- Carries one end of the earth bar in a steel enclosure and connects it electrically to the box.
- Datum: the axis of the screw that holds the bar. The bar is 12 wide; its M5 screw reaches 8.8 behind the bar's back.
- An M6 stud is welded to the box 19 from that axis, square to the bar's length. The stud's bare collar, 14 across, stands 1.5 above the painted floor. A flange nut 14.2 across goes on top.
- At the bar's upper end the stud is on its right, at the lower end on its left. Use one design for both.
- At the lower end a chassis rail lies 41 from the axis, on the stud's side.
- Normally no current. In an earth fault, up to 10 kA until the upstream device clears it.
- Needed: 6,000 a year.

This is a plain block with two holes, so it is sawn from 22 × 8 aluminium flat bar, drilled and tapped in a jig, and tinned. At 6,000 a year it needs no other tool of its own.

The 8 mm thickness gives the bar's M5 screw 8 mm of thread in aluminium. The screw's tip comes out 0.8 behind, still 0.7 off the floor, because the tab rests on the 1.5 high collar.

At 22 wide, the tab covers the whole collar and carries the whole flange of the nut. Beside the stud's hole, (22 - 8) × 8 = 112 mm² remains. If one tab took the full 10 kA, that would be 89 A/mm², for the short time of a fault only.

The stud's hole is 8, which leaves 1 all round an M6 stud for errors in welding. The tab is 40 long and ends 30.5 from the bar's axis, 10.5 short of the rail. Turned half round, it fits the other end.

The model, in OpenSCAD:

```openscad
// Earth tab.

$fn = 96;

stud_hole = 8;
earth_tab = [40, 22, 8];
earth_stud = 19;
earth_tab_x = earth_stud / 2 + 1;
eps = 0.01;

module holes(points, d) {
    for (p = points)
        translate([p[0], p[1], -eps])
            cylinder(d = d, h = earth_tab[2] + 2 * eps);
}

difference() {
    translate([earth_tab_x - earth_tab[0] / 2, -earth_tab[1] / 2, 0])
        cube(earth_tab);
    holes([[0, 0]], 5);  // M5
    holes([[earth_stud, 0]], stud_hole);
}
```
